- Holds a drone's motor at the end of its arm, with the motor's controller beneath.
- Datum: motor axis, in the arm tube's mid-plane; x outward, z up.
- Arm tube: 40 mm outside, ending at x -54. A clamp over it takes four M3 screws at x -100 and -89, y ±26. The tube has a 4.1 mm hole underneath at x -80, to set the motor upright.
- Motor foot: 44 mm round, to be centred; four M3 threads on a 16 mm radius, at 45 degrees. Its shaft and circlip, 18.1 mm across, reach 3.5 mm below the datum.
- Controller 33 x 54 x 13 mm, on a flat cover that closes the underside, held by four M3 screws on a 42 mm radius, at 45 degrees.
- The controller's leads, with an XT60 plug on their far end (15.6 x 8.1 mm, corners rounded to 1.5 mm, so 16.6 mm across them), go out into the tube; three 3.5 mm leads go up to the motor at y 32.
- Load: 150 N up, 5.5 N m about z.
- Spray and dust. 1,800 a year.

Everything lies below the tube's mid-plane, so the piece can be milled from flat 6061 bar, 24 mm deep. It is worked from below, from above, and standing on end for the saddle.

The saddle is a half pipe with a 3 mm wall, 52 mm long. A 4 mm dowel in its floor enters the tube's hole and sets the motor upright; friction alone would leave that to the fitter.

The motor's foot sits in a recess 44.06 mm across and 1 mm deep, which centres it. A 20.5 mm bore clears shaft and circlip. The deck is 4 mm thick, the round wall 2.5 mm. Below the deck, 20 mm of height leaves 4 mm between the 13 mm controller and the 3 mm heads of the motor's screws.

A 17 mm hole in the wall that faces the tube's open end lets the plug through, and a 12 mm hole in the deck passes the motor leads. Both are round, to take rubber bushes.

The part in OpenSCAD (millimetres):

```openscad
// Pod base.

$fn = 192;
eps = 0.01;

// M3
PITCH = 0.5;
TAP_DRILL = 2.5;
CLEAR = 3.4;
THREAD = 3;

TUBE_D = 40;
POD_D = 96;
POD_DEPTH = 24;
POD_WALL = 2.5;
POD_DECK = 4;
POD_NECK = 54;
POD_END = 106;
SADDLE_D = 46;
SADDLE_W = 62;
SADDLE_EAR = 9;
SADDLE_WAIST = 51;
SADDLE_SCREWS = [for (x = [-100, -89], y = [26, -26]) [x, y]];
POD_WAY_D = 17;  // passes the XT60 plug
POD_WAY_Z = -11;
POD_PIN = [4, 6];
POD_PIN_X = -80;
PHASE_BUSH_D = 12;
POD_COVER_R = 42;
CARRIER_FOOT = 44;
CARRIER_SUNK = 1;
CARRIER_SCREW_R = 16;
CARRIER_LIP = 20.5;
CARRIER_REGISTER = CARRIER_FOOT + 0.06;
PHASE_Y = 32;
SADDLE_FILLET = 6.5;

function unit(v) = v / norm(v);

// The points of an arc of radius r that rounds the corner p between a and b.
function corner(a, p, b, r, steps = 24) =
    r == 0 ? [p] :
    let (
        u = unit(a - p),
        v = unit(b - p),
        half = acos(u * v) / 2,
        centre = p + unit(u + v) * r / sin(half),
        from = p + u * r / tan(half) - centre,
        start = atan2(from[1], from[0]),
        sweep = (180 - 2 * half) * sign(u[1] * v[0] - u[0] * v[1])
    )
    [for (i = [0 : steps])
        centre + r * [cos(start + sweep * i / steps), sin(start + sweep * i / steps)]];

// A face through the points [x, y, corner radius].
module outline(points) {
    n = len(points);
    xy = [for (p = points) [p[0], p[1]]];
    polygon([for (i = [0 : n - 1])
        each corner(xy[(i + n - 1) % n], xy[i], xy[(i + 1) % n], points[i][2])]);
}

// Four places on a circle, on the diagonals.
module diagonals(r) {
    for (k = [0 : 3])
        rotate(45 + 90 * k) translate([r, 0]) children();
}

// A hole down from the top face.
module top_hole(d, depth) {
    translate([0, 0, -depth]) cylinder(d = d, h = depth + eps);
}

// A blind hole along +z, which ends in the drill's point.
module blind_hole(d, depth) {
    rotate_extrude()
        polygon([[0, -eps], [d / 2, -eps], [d / 2, depth], [0, depth + d / 2 / tan(59)]]);
}

// A blind one is drilled three pitches deeper than its thread.
module tapped_hole(depth) {
    blind_hole(TAP_DRILL, depth + 3 * PITCH);
    translate([0, 0, -eps]) cylinder(d = THREAD, h = depth + eps);
}

// The clamp's flange in plan, from its ears to start.
module saddle_plan(start) {
    ear = SADDLE_SCREWS[3][0] + 6;
    half = [
        [start, SADDLE_WAIST / 2, 0],
        [ear + 6, SADDLE_WAIST / 2, 6.5],
        [ear, SADDLE_W / 2, 4],
        [-POD_END, SADDLE_W / 2, 3]
    ];
    outline([each half, for (i = [3 : -1 : 0]) [half[i][0], -half[i][1], half[i][2]]]);
}

module pod_plan() {
    offset(r = -24) offset(delta = 24) {
        circle(d = POD_D);
        translate([-POD_NECK, -SADDLE_WAIST / 2]) square([POD_NECK, SADDLE_WAIST]);
    }
}

module pod_room() {
    offset(r = 4.2) offset(delta = -4.2)
        difference() {
            circle(POD_D / 2 - POD_WALL);
            diagonals(POD_COVER_R) circle(3.6);
        }
}

// Across the arm: a half pipe under a flange.
module saddle_section() {
    difference() {
        offset(r = -SADDLE_FILLET) offset(delta = SADDLE_FILLET) {
            circle(d = SADDLE_D);
            square([SADDLE_W + 10, 2 * SADDLE_EAR], center = true);
        }
        circle(d = TUBE_D);
        translate([-50, 0]) square([100, 50]);
    }
}

module saddle() {
    intersection() {
        translate([-POD_END - eps, 0, 0])
            rotate([90, 0, 90]) linear_extrude(POD_END) saddle_section();
        translate([0, 0, -POD_DEPTH])
            linear_extrude(POD_DEPTH + eps) saddle_plan(-POD_NECK + eps);
    }
}

module pod_blank() {
    difference() {
        union() {
            saddle();
            translate([0, 0, -POD_DEPTH]) linear_extrude(POD_DEPTH) pod_plan();
        }
        translate([0, 0, -POD_DEPTH - eps])
            linear_extrude(POD_DEPTH - POD_DECK + eps) pod_room();
        top_hole(CARRIER_REGISTER, CARRIER_SUNK);  // centres the motor's foot
        top_hole(CARRIER_LIP, POD_DECK + eps);
    }
}

module pod_top_holes() {
    for (p = SADDLE_SCREWS)
        translate(p) top_hole(THREAD, SADDLE_EAR + 3);
    diagonals(CARRIER_SCREW_R) top_hole(CLEAR, POD_DECK + eps);
    translate([0, PHASE_Y]) top_hole(PHASE_BUSH_D, POD_DECK + eps);
}

module pod_under_holes() {
    translate([0, 0, -POD_DEPTH]) diagonals(POD_COVER_R) tapped_hole(8);
}

module pod_way() {
    translate([-POD_NECK, 0, POD_WAY_Z]) rotate([0, 90, 0]) blind_hole(POD_WAY_D, 10);
}

module pod_pin_hole() {
    translate([POD_PIN_X, 0, -POD_DEPTH]) cylinder(d = POD_PIN[0], h = POD_PIN[1]);
}

difference() {
    pod_blank();
    pod_top_holes();
    pod_under_holes();
    pod_way();
    pod_pin_hole();
}
```
